- End wheel that guides a rubber track belt; a pair sits on each axle, outside the track's side plates.
- Datum: z = 0 at the outer face of the axle's bearing, with + outward.
- Axle 20 mm, ending at z = 38, with a 6 x 6 x 14 key centred at z = 9.5. An M10 screw and a 30 mm washer, 2.5 thick, close its end.
- Only the bearing's inner ring, 27 mm outside, may be touched.
- The belt's inner face runs at 60 mm radius and its edge is at z = 45. Guide lugs, 10 mm high, pass at z = 2 to 12.
- Load: up to 1.7 kN on one wheel; about 210 rpm.
- Grit, mud and water, no lubrication.
- 200 a year.

The wheel runs in grit against rubber and a steel axle, so I want a material that neither rusts nor needs paint. Acetal does that, and at 1.7 kN the bore sees only about 2 MPa. At 200 a year it is turned from rod; a mould wouldn't pay.

The profile follows the neighbours. A 25 mm nose, 2 mm long, touches only the bearing's inner ring. A 36 mm boss then leaves the guide lugs free, and the 120 mm tread starts at z = 13.5, 1.5 mm beyond them. It ends at z = 44, just inside the belt's edge.

A 98 mm recess in the outer face shelters the washer and most of the screw head. Its floor is at z = 37.8, so the washer clamps on the axle's end and the plastic keeps 0.2 mm of play; squeezed acetal would creep and let the screw go slack. The broached 6 mm keyway makes wheel and axle turn together, so the bore doesn't wear.

The model, in OpenSCAD:

```openscad
// Idler.

$fn = 192;

TRACK_PLATE_T = 4;
EDGE = 0.5;  // chamfer of turned edges
WHEEL_KEY = [6, 6, 14, 3.5];
GUIDE_ROW = [32, 42];
IDLER_D = 120;
TRACK_IN = 26;
TRACK_OUT = TRACK_IN + TRACK_PLATE_T;
WHEEL_BEARING = [20, 42, 12];
TRACK_AXLE_W = 68;
WHEEL_BOSS = GUIDE_ROW[1] + 1.5 - TRACK_OUT;
WHEEL_WIDTH = 44;
WHEEL_WEB = TRACK_AXLE_W - TRACK_OUT - 0.2;
WHEEL_RIM = 11;
WHEEL_KEYWAY = [WHEEL_KEY[0], WHEEL_BEARING[0] / 2 + 2.8];
IDLER = [[25, 0, 2], [36, 2, WHEEL_BOSS], [IDLER_D, WHEEL_BOSS, WHEEL_WIDTH]];
IDLER_BORE = [[WHEEL_BEARING[0], 0, WHEEL_WEB], [IDLER_D - 2 * WHEEL_RIM, WHEEL_WEB, WHEEL_WIDTH]];
eps = 0.01;

// Whether step k stands out from its neighbour j.
function free(steps, k, j, way) =
    j < 0 || j >= len(steps) || (steps[j][0] - steps[k][0]) * way > 2 * EDGE;

// [radius, z] along steps of [diameter, from, to], with the edges that stand out chamfered.
function contour(steps, bore = false) =
    let (way = bore ? 1 : -1)
    [for (k = [0 : len(steps) - 1])
        let (r = steps[k][0] / 2, start = steps[k][1], end = steps[k][2])
        each concat(
            free(steps, k, k - 1, way) ? [[r + way * EDGE, start], [r, start + EDGE]] : [[r, start]],
            free(steps, k, k + 1, way) ? [[r, end - EDGE], [r + way * EDGE, end]] : [[r, end]]
        )];

function reversed(points) = [for (i = [len(points) - 1 : -1 : 0]) points[i]];

// A turned body along z.
module turn(outside, bore) {
    rotate_extrude()
        polygon(concat(contour(outside), reversed(contour(bore, true))));
}

module keyway(width, to, height) {
    translate([0, -width / 2, -eps])
        cube([to, width, height + 2 * eps]);
}

difference() {
    turn(IDLER, IDLER_BORE);
    keyway(WHEEL_KEYWAY[0], WHEEL_KEYWAY[1], WHEEL_WEB);
}
```
